This cover shelters a satellite antenna and carries a hinged stop key on a robot's roof. Datum: roof surface, above the drive axle's middle; x right, y forward, z up.

Roof: 3.5 mm screws come up at (±40, 48) and (±58, 168). Antenna: 40 square, centred at y 140, top at z 13.2, on a 100 mm disc; it must stay dry and see the sky. Key: 170 wide, y −58 to 26, skirt at z 9, on two arms 10 wide at x ±60 that hang from 4 mm pins at y 70, z 8.5; it turns 1.5 degrees. Two 10 mm springs under it stand at (±32, −22) on z 13. An 8 mm pusher at y −24 and a 7 mm post at y −38 pass down through; the post's 12 mm washer stops the key upward from below, and 10 mm buffers at (±20, −38) stop it downward.

People slap the key. Rain, sun. Five a year.

The antenna needs a dry room with a plastic roof, while the hinge can't be sealed because it moves. So I divide the part: a bulkhead at y 78 shuts off the antenna's room, and the hinge and the plinth behind it may get wet and drain through three slots at the rear.

It is printed in PETG on its rim, walls 2.5, and painted. The top falls from 27 to 18 mm toward the front, which sheds water and still clears the antenna by about 4. A ledge round the dry room has a 1.4 mm groove for foam, and bosses for the four screws hang from the roof.

Each key arm hangs between two cheeks, 5.5 thick with 0.5 play a side, so the pin is held at both ends. The plinth at z 13 seats the springs on small pegs, and webs stand under the buffers to take a slap. It steps down to 10 toward the front, so a tilted key's corners don't land early. Holes for pusher and post have 1.2 a side.

CAD program (FreeCAD, mm):

```python
"""Top panel. z counts from the floor under the robot, so the roof's surface lies at z = 239; x and y are the brief's."""

import math
import FreeCAD as App
import Part
from FreeCAD import Vector

PILOT = {2.2: 1.7, 2.9: 2.3, 3.5: 2.8, 4.2: 3.3}
DOWEL_GLUED = 4.1
CONSOLE_Z = 239
PANEL_FOOT = [(83, 28, 3), (87, 165, 24), (68, 210, 16)]
PANEL_TOP = [(73, 28, 3), (76, 158, 22), (60, 198, 14)]
PANEL_REAR_Z, PANEL_FRONT_Z, PANEL_WALL = 266, 257, 2.5
PANEL_SCREWS = [(40, 48), (58, 168)]
PANE_INSET, SEAM_W, SEAM_DEPTH = 9, 1.2, 0.6
PANEL_ROOM = [(84.5, 78, 3), *PANEL_FOOT[1:]]  # the antenna's sealed room, ahead of the key's hinge
PANEL_SEAL, PANEL_SEAL_BAND = [(80.5, 82, 6), (84, 164, 22), (66, 207, 14)], 3
KEY = [(48, -58, 9), (77, -24, 16), (85, 26, 7)]
PLINTH_Z, PLINTH_INSET = 252, 5.5
PLINTH_STEP_Y, PLINTH_STEP_Z = -6, 249  # the plinth steps down, so that the key's front corners don't land on it
HINGE_X = 60
HINGE_Y = 70
HINGE_Z = 247.5
HINGE_CHEEK_T = 5.5
HINGE_PLAY = 0.5
KEY_ARM_W = 10
KEY_ARM_Z0 = 244
KEY_ARM_Y0 = 4
KEY_ARM_SLOT_Z = 261.5
SPRING_X = 32
SPRING_Y = -22
SPRING_D = 10
SPRING_WIRE = 0.7
KEEPER_Y = -38
KEEPER_D = 7
BUFFER_X = 20
BUFFER_D = 10
POST_PLAY = 1.2
STOP_Y = -24
PUSHER_D = 8
DRAIN_W, DRAIN_H = 10, 1.5
FOAM_GROOVE = 1.4
SIDES = (-1, 1)


def both(points):
    return [(side * p[0], *p[1:]) for side in SIDES for p in points]


def block(x0, x1, y0, y1, z0, z1):
    return Part.makeBox(abs(x1 - x0), abs(y1 - y0), abs(z1 - z0), Vector(min(x0, x1), min(y0, y1), min(z0, z1)))


def mirrored(half):
    return [*half, *((-x, y, r) for x, y, r in reversed(half))]


def plan(corners, z, inset=0.0):
    """The wire round corners (x, y, radius), which run anticlockwise, drawn in by inset all round."""
    stops = []
    for before, here, after in zip(corners[-1:] + corners[:-1], corners, corners[1:] + corners[:1]):
        a = Vector(here[0] - before[0], here[1] - before[1], 0).normalize()
        b = Vector(after[0] - here[0], after[1] - here[1], 0).normalize()
        point = Vector(here[0], here[1], z) + Vector(-a.y - b.y, a.x + b.x, 0) * (inset / (1 + a.dot(b)))
        turn = math.atan2(a.cross(b).z, a.dot(b))
        radius = here[2] and max(here[2] - math.copysign(1, turn) * inset, 0.8)
        run, rise = radius * math.tan(abs(turn) / 2), radius * (1 / math.cos(turn / 2) - 1)
        stops.append([point - a * run, point + (b - a).normalize() * rise, point + b * run] if radius else [point])
    edges = []
    for here, after in zip(stops, stops[1:] + stops[:1]):
        if len(here) > 1:
            edges.append(Part.Arc(*here).toShape())
        edges.append(Part.LineSegment(here[-1], after[0]).toShape())
    return Part.Wire(edges)


def prism(corners, z0, z1, inset=0.0):
    return Part.Face(plan(corners, z0, inset)).extrude(Vector(0, 0, z1 - z0))


def band(corners, z0, z1, outer, inner):
    """A closed wall or groove between two insets of an outline."""
    return prism(corners, z0, z1, outer).cut(prism(corners, z0, z1, inner))


HINGE_HALF = KEY_ARM_W / 2 + HINGE_PLAY + HINGE_CHEEK_T


def panel_top(under):
    """The space above the panel's sloping top, lowered by under."""
    rear, front = PANEL_TOP[0][1], PANEL_TOP[-1][1]
    slope = App.Rotation(Vector(0, 0, 1), Vector(0, PANEL_REAR_Z - PANEL_FRONT_Z, front - rear))
    place = App.Placement(Vector(0, rear, PANEL_REAR_Z - under), slope)
    return block(-200, 200, -300, 300, 0, 100).transformed(place.toMatrix())


def panel_body(wall=0.0):
    """The raised dark panel, whose top falls toward the front, and behind it the plinth of the stop key."""
    sections = [plan(mirrored(PANEL_FOOT), CONSOLE_Z, wall), plan(mirrored(PANEL_TOP), PANEL_REAR_Z + 0.5, wall)]
    body = Part.makeLoft(sections, True, True).cut(panel_top(wall))
    if not wall:
        top = max(body.Faces, key=lambda f: f.CenterOfMass.z)
        body = body.makeFillet(2, top.Edges)
    outline = [*KEY[:2], (KEY[2][0], PANEL_TOP[0][1] + PLINTH_INSET + 8, 0)]
    plinth = prism(mirrored(outline), CONSOLE_Z, PLINTH_Z - wall, PLINTH_INSET + wall)
    plinth = plinth.cut(block(-KEY[2][0], KEY[2][0], PLINTH_STEP_Y - wall, HINGE_Y, PLINTH_STEP_Z - wall, PLINTH_Z))
    return body.fuse(plinth).removeSplitter()


bulkhead, plinth_rear = PANEL_ROOM[0][1], KEY[0][1] + PLINTH_INSET
part = panel_body().cut(panel_body(PANEL_WALL))

# the seam round its pane
seam = band(mirrored(PANEL_TOP), PLINTH_Z, PANEL_REAR_Z + 1, PANE_INSET, PANE_INSET + SEAM_W)
part = part.cut(seam.common(panel_top(SEAM_DEPTH)))

# a bulkhead and a sealing ledge shut the antenna's room; the hinge's room and the plinth behind it drain
ledge = prism(mirrored(PANEL_ROOM), CONSOLE_Z, CONSOLE_Z + 9, 1.5)
sections = [plan(mirrored(PANEL_SEAL), CONSOLE_Z + z, PANEL_SEAL_BAND + 2) for z in (0, 3)]
sections.append(plan(mirrored(PANEL_ROOM), CONSOLE_Z + 9, PANEL_WALL + 2))
ledge = ledge.cut(Part.makeLoft(sections, True, True))
walls = [block(-PANEL_FOOT[1][0], PANEL_FOOT[1][0], bulkhead, bulkhead + PANEL_WALL, CONSOLE_Z, PANEL_REAR_Z)]
for x in (-HINGE_X, HINGE_X):  # hinge cheeks
    for side in SIDES:
        walls.append(block(x + side * HINGE_HALF, x + side * (HINGE_HALF - HINGE_CHEEK_T), HINGE_Y - 8, bulkhead, CONSOLE_Z, PANEL_REAR_Z))
inside = ledge.multiFuse(walls).removeSplitter().common(panel_body(1))
part = part.fuse(inside).removeSplitter()

for x in (-BUFFER_X, BUFFER_X):
    part = part.fuse(block(x - PANEL_WALL / 2, x + PANEL_WALL / 2, plinth_rear + 1, KEEPER_Y + BUFFER_D, CONSOLE_Z, PLINTH_Z - 1))
part = part.removeSplitter()
for x in (-1.6 * BUFFER_X, 0, 1.6 * BUFFER_X):
    part = part.cut(block(x - DRAIN_W / 2, x + DRAIN_W / 2, plinth_rear - 1, plinth_rear + 2 * PANEL_WALL, CONSOLE_Z, CONSOLE_Z + DRAIN_H))

screws = [Vector(x, y, CONSOLE_Z) for x, y in both(PANEL_SCREWS)]
for screw in screws:
    boss = Part.makeCylinder(9 / 2, PANEL_REAR_Z - CONSOLE_Z, screw)
    part = part.fuse(boss.cut(panel_top(1)))
part = part.removeSplitter()

for x in (-HINGE_X, HINGE_X):  # slots for the key's arms
    part = part.cut(block(x - KEY_ARM_W / 2 - 1, x + KEY_ARM_W / 2 + 1, KEY_ARM_Y0 + 3, PANEL_FOOT[0][1] + 10, KEY_ARM_Z0, KEY_ARM_SLOT_Z))

for side in SIDES:
    pin, way = Vector(side * (HINGE_X - HINGE_HALF), HINGE_Y, HINGE_Z), Vector(side, 0, 0)
    part = part.cut(Part.makeCylinder(DOWEL_GLUED / 2, 2 * HINGE_HALF, pin, way))
    part = part.cut(Part.makeCone(DOWEL_GLUED / 2 + 0.4, DOWEL_GLUED / 2 - 0.4, 0.8, pin, way))

for x, y in both([(SPRING_X, SPRING_Y)]):
    part = part.fuse(Part.makeCylinder((SPRING_D - 2 * SPRING_WIRE - 0.6) / 2, 3, Vector(x, y, PLINTH_Z)))
part = part.removeSplitter()

for y, d in ((KEEPER_Y, KEEPER_D), (STOP_Y, PUSHER_D)):
    part = part.cut(Part.makeCylinder(d / 2 + POST_PLAY, PANEL_WALL, Vector(0, y, PLINTH_Z - PANEL_WALL)))
for screw in screws:
    part = part.cut(Part.makeCylinder(PILOT[3.5] / 2, 12, screw))
part = part.cut(band(mirrored(PANEL_SEAL), CONSOLE_Z, CONSOLE_Z + FOAM_GROOVE, -0.2, PANEL_SEAL_BAND + 0.4))

result = part.removeSplitter()
Part.show(result)
```
